Behind a floor scrubber's brushes, two rubber blades wipe up the water, and suction draws it from between them. This part holds the blades apart and forms the suction channel.

Datum: the blades' arc centre on the floor, y rearward, z up.

- The rear blade lies on radius 360 mm, out to 43.5° each side. The front blade lies against radius 344 mm to 27.5°, then runs straight to meet it at the tips. Both are 2 mm thick.
- M5 bolts through both blades at ±9°, ±24°, ±39°, z 28.
- A suction elbow sits on top at y 351.6, with an opening 48 × 9 mm and screws at x ±33, y 350.6.
- The machine's ears have outer faces at x ±146.4 and 7 mm pivots at y 318, z 62.
- Two heels press on the top, z 46, at x ±47.8, y 350. The total load is up to 110 N.
- Dirty water and detergent; blades must stay even on the floor.
- 12,000 a year.

The blades wipe evenly only if a slim body about half a metre long keeps its shape when wet and loaded. I take PPS-GF40. It is very stiff and takes up almost no water, where nylon would swell. It costs more than glass-filled PP.

The body is an upside-down trough, 16 mm deep front to back in the middle and 26 mm high. Its roof is 3 mm thick and its walls 2.5 mm. The rear wall keeps to the arc. The front wall leaves it at 27.5°, so the channel narrows toward the tips.

Pairs of 2 mm ribs beside the bolts brace the walls against clamping; the outermost bolts have one rib each, because the channel runs out there. The ribs stop at z 24, 4 mm above the body's lower edge, so air still passes beneath.

Two lugs rise outside the machine's ears, with 7.2 mm pivot holes. The gate is under the rear wall, clear of the blade faces. Cross holes are drilled, which saves slides at six angles.

CAD program (build123d, mm):

```python
"""Squeegee body. The brief's datum, the blades' arc centre on the floor, lies at y -190 here, so each y is 190 less than in the brief; x and z are the same."""

import math
from functools import cache
from build123d import *

DRAFT = 1.0
WALL = 2.5  # mouldings
INSIDE_R, RIB_R = 1.2, 0.8  # in stiff mouldings: inside corners between walls, and the roots of thin ribs
PILOT = {2.2: 1.7, 2.9: 2.3, 3.5: 2.8, 4.2: 3.4}  # for thread-forming screws
BOW_Y, BOW_ANGLE = -190, 43.5
TAPER_ANGLE, CHANNEL_ANGLE = 27.5, 40.5  # from the first the front blade runs straight on, and meets the rear one at the tips
BODY_IN, BODY_OUT, BODY_Z, BODY_TOP = 344, 360, 20, 46
BOLT_ANGLES, BOLT_Z = (-39, -24, -9, 9, 24, 39), 28
SQUEEGEE_Y = 128
SQUEEGEE_Z = 62
EAR_X = 147
ELBOW_SCREW_X = 33
ELBOW_BOSS_Z = 32


def sin(angle):
    return math.sin(math.radians(angle))


def cos(angle):
    return math.cos(math.radians(angle))


def tan(angle):
    return math.tan(math.radians(angle))


def polar(radius, angle, centre=(0, 0)):
    return centre[0] + radius * cos(angle), centre[1] + radius * sin(angle)


def rect(x0, x1, y0, y1, r=0):
    return [(x0, y0, r), (x1, y0, r), (x1, y1, r), (x0, y1, r)]


def both(half):
    """Corners or places on the right, followed by their mirror images."""
    return [*half, *[(-p[0], *p[1:]) for p in reversed(half) if p[0]]]


def border(corners, inset=0.0):
    """The lines and arcs through corners (x, y) or (x, y, radius), moved inward by inset."""
    points = [Vector(c[0], c[1]) for c in corners]
    hand = math.copysign(1, sum(a.cross(b).Z for a, b in zip(points, points[1:] + points[:1])))
    runs = []
    for k, (corner, p) in enumerate(zip(corners, points)):
        before, after = (p - points[k - 1]).normalized(), (points[(k + 1) % len(points)] - p).normalized()
        inward = Vector(0, 0, hand).cross(before + after) / (1 + before.dot(after))
        p, turn = p + inward * inset, math.atan2(before.cross(after).Z, before.dot(after))
        if len(corner) < 3 or not corner[2]:
            runs.append([p])
            continue
        r = max(corner[2] - inset * math.copysign(1, turn * hand), 0.3)
        leg, rise = r * math.tan(abs(turn) / 2), r / math.cos(turn / 2) - r
        runs.append([p - before * leg, p + (after - before).normalized() * rise, p + after * leg])
    edges = []
    for run, following in zip(runs, runs[1:] + runs[:1]):
        if len(run) == 3:
            edges.append(Edge.make_three_point_arc(*run))
        if (following[0] - run[-1]).length > 1e-6:
            edges.append(Edge.make_line(run[-1], following[0]))
    return edges


def outline(corners, inset=0.0):
    return Wire(border(corners, inset))


def level(on, depth):
    """The sketch plane square to "x" (y, z), "y" (x, z) or "z" (x, y), at that depth."""
    return {"x": Plane.YZ.offset(depth), "y": Plane.XZ.offset(-depth), "z": Plane.XY.offset(depth)}[on].location


def tiers(corners, levels, on="z"):
    """An outline lofted through (depth, inset) levels."""
    rings = [[e.moved(level(on, depth)) for e in border(corners, inset)] for depth, inset in levels]
    faces = [Face(Wire(rings[0])), Face(Wire(rings[-1]))]
    for lower, upper in zip(rings, rings[1:]):
        for a, b in zip(lower, upper):
            faces += [Face(Wire.make_polygon([a @ 0, a @ 1, b @ 1, b @ 0]))] if a.geom_type == GeomType.LINE else Shell.make_loft([Wire([a]), Wire([b])], ruled=True).faces()
    return Solid(Shell(faces)).fix()


def prism(corners, start, end, on="z", draft=DRAFT, inset=0.0):
    """An extrusion that narrows by its draft from start to end."""
    if not draft:
        return Solid.extrude(Face(level(on, start) * outline(corners, inset)), Vector(**{on.upper(): end - start}))
    return tiers(corners, [(start, inset), (end, inset + abs(end - start) * tan(draft))], on)


def turned(profile, at=(0, 0), on="z", sweep=360):
    """A profile of (radius, depth) corners, revolved about the axis through at."""
    flip = -1 if on == "y" else 1
    section = Face(Plane.XZ.location * outline([(p[0], flip * p[1], *p[2:]) for p in profile]))
    return Solid.revolve(section, sweep, Axis.Z).moved(level(on, 0) * Pos(*at))


def cone(d, start, end, at=(0, 0), on="z", draft=DRAFT):
    """A boss or core pin, d across at start."""
    return turned([(0, start), (d / 2, start), (d / 2 - abs(end - start) * tan(draft), end), (0, end)], at, on)


def block(x0, x1, y0, y1, z0, z1):
    return prism(rect(x0, x1, y0, y1), z0, z1, draft=0)


def flipped(shape):
    return shape.mirror(Plane.YZ)


def pad(*solids):
    add(list(solids))


def cut(*solids):
    add(list(solids), mode=Mode.SUBTRACT)


def edges_at(shape, depth, on="z"):
    """The edges that lie in one level."""
    return [e for e in shape.edges() if all(abs(getattr(e @ t, on.upper()) - depth) < 1e-3 for t in (0, 0.3, 0.6, 1))]


def eased(solid, depth, radius, on="z"):
    """The solid with the edges of one level rounded."""
    return solid.fillet(radius, edges_at(solid, depth, on))


def rooted(*solids, radius=INSIDE_R):
    """Adds walls, ribs or bosses, and rounds their roots."""
    pad(*solids)
    fillet(edges(Select.NEW), radius)


def aimed(at, way):
    """A place whose z axis points along way."""
    return Plane(origin=at, z_dir=way).location


def spot(place, x=0, y=0, z=0):
    return [round(v, 4) for v in (place * Pos(x, y, z)).position]


def way(place, x=0, y=0, z=1):
    return [round(v, 6) for v in (place * Pos(x, y, z)).position - place.position]


def hole(at, along, d, depth, **more):
    """A drilled hole; more: tap, tap_depth, ream, countersink."""
    return dict(at=list(at), along=list(along), d=d, depth=depth, **more)


def drill(holes):
    """Cuts drilled, reamed, tapped and countersunk holes, with the drill's point."""
    tools = []
    for h in holes:
        r, wide = h["d"] / 2, h.get("tap", h.get("ream", h["d"])) / 2
        reach = h.get("tap_depth", h["depth"] - 0.5)
        mouth = [(h["countersink"] / 2, -1), (h["countersink"] / 2, 0), (wide, h["countersink"] / 2 - wide)] if "countersink" in h else [(wide, -1)]
        step = [(wide, reach), (r, reach)] if wide > r else []
        tools.append(aimed(h["at"], h["along"]) * turned([(0, -1), *mouth, *step, (r, h["depth"]), (0, h["depth"] + 0.6 * r)]))
    cut(*tools)


SIDES = (1, -1)
BOW = Pos(0, BOW_Y, 0)


def bowed(profile, angle=BOW_ANGLE):
    """A profile (radius, z) swept along the squeegee's arc."""
    return BOW * Rot(0, 0, 90 - angle) * turned(profile, sweep=2 * angle)


def bow_ends(start, end, angle=BOW_ANGLE, draft=DRAFT):
    return prism([(0, BOW_Y), polar(600, 90 - angle, (0, BOW_Y)), polar(600, 90 + angle, (0, BOW_Y))], start, end, draft=draft)


def ahead_of(radius, start, end, draft):
    """All that lies ahead of a face which follows the arc and then runs straight on toward the tips."""
    apex = BOW_Y + radius / cos(TAPER_ANGLE)
    return prism(both([(0, apex, radius), (300, apex - 300 * tan(TAPER_ANGLE)), (300, BOW_Y)]), start, end, draft=draft)


def radial(angle):
    """A place on the squeegee's centre whose y axis points to a bolt."""
    return BOW * Rot(0, 0, -angle)


def on_front(radius, angle):
    """The radius of such a face at that angle."""
    return radius / cos(max(abs(angle) - TAPER_ANGLE, 0))


def bolt_holes(start, end):
    """start: the radius at which a hole begins, for each angle."""
    return [hole(spot(radial(a), 0, start(a), BOLT_Z), way(radial(a), 0, 1, 0), 5.5, round(end(a) - start(a) + 1, 1)) for a in BOLT_ANGLES]


PORT_HALF, PORT_Y = 24, BOW_Y + (BODY_IN + BODY_OUT) / 2 - 0.4


@cache
def squeegee_moulding():
    lean = (BODY_TOP - BODY_Z) * tan(0.8)
    with BuildPart() as body:
        pad(bowed([(BODY_IN - 1, BODY_Z), (BODY_OUT, BODY_Z), (BODY_OUT - lean, BODY_TOP), (BODY_IN - 1, BODY_TOP)], BOW_ANGLE + 1) & bow_ends(BODY_Z, BODY_TOP))
        channel = bowed([(BODY_IN, BODY_Z), (BODY_OUT - WALL, BODY_Z), (BODY_OUT - WALL - lean, BODY_TOP - 3, INSIDE_R), (BODY_IN, BODY_TOP - 3)]) & bow_ends(BODY_Z, BODY_TOP, CHANNEL_ANGLE)
        cut(channel & eased(block(-280, 280, 0, 200, BODY_Z, BODY_TOP - 3) - ahead_of(BODY_IN + WALL, BODY_Z, BODY_TOP, -0.8), BODY_TOP - 3, INSIDE_R))
        rooted(*[radial(a) * prism(rect(x - 1, x + 1, BODY_IN + 1, BODY_OUT - 1), BODY_TOP - 2, BOLT_Z - 4, draft=0.6) for a in BOLT_ANGLES for x in (-4.5, 4.5) if abs(a + x / 4) < CHANNEL_ANGLE - 1], radius=RIB_R)
        cut(ahead_of(BODY_IN, BODY_Z, BODY_TOP, -0.8))
        pad(*[cone(8, BODY_TOP - 2, ELBOW_BOSS_Z, (s * ELBOW_SCREW_X, PORT_Y - 1)) for s in SIDES])
        cut(*[cone(PILOT[3.5], BODY_TOP, ELBOW_BOSS_Z - 1, (s * ELBOW_SCREW_X, PORT_Y - 1), draft=0.5) for s in SIDES], prism(rect(-PORT_HALF, PORT_HALF, PORT_Y - 4.6, PORT_Y + 4.6, 3), BODY_TOP - 4, BODY_TOP + 1))
        lug = prism(rect(EAR_X, EAR_X + 4.6, 110, 150), BODY_TOP - 1, 80, draft=0.6) & prism([(SQUEEGEE_Y - 6.8, BODY_TOP - 1), (SQUEEGEE_Y + 6.8, BODY_TOP - 1), (SQUEEGEE_Y + 6.4, SQUEEGEE_Z + 7, 6), (SQUEEGEE_Y - 6.4, SQUEEGEE_Z + 7, 6)], 140, 160, "x", 0)
        pad(lug, flipped(lug))
    return body.part


SQUEEGEE_HOLES = [*bolt_holes(lambda a: on_front(BODY_IN, a), lambda a: BODY_OUT), *[hole((s * (EAR_X + 4.4), SQUEEGEE_Y, SQUEEGEE_Z), (-s, 0, 0), 7.2, 5) for s in SIDES]]


@cache
def make_squeegee_body():
    with BuildPart() as body:
        add(squeegee_moulding())
        drill(SQUEEGEE_HOLES)
    return body.part


result = make_squeegee_body()
```
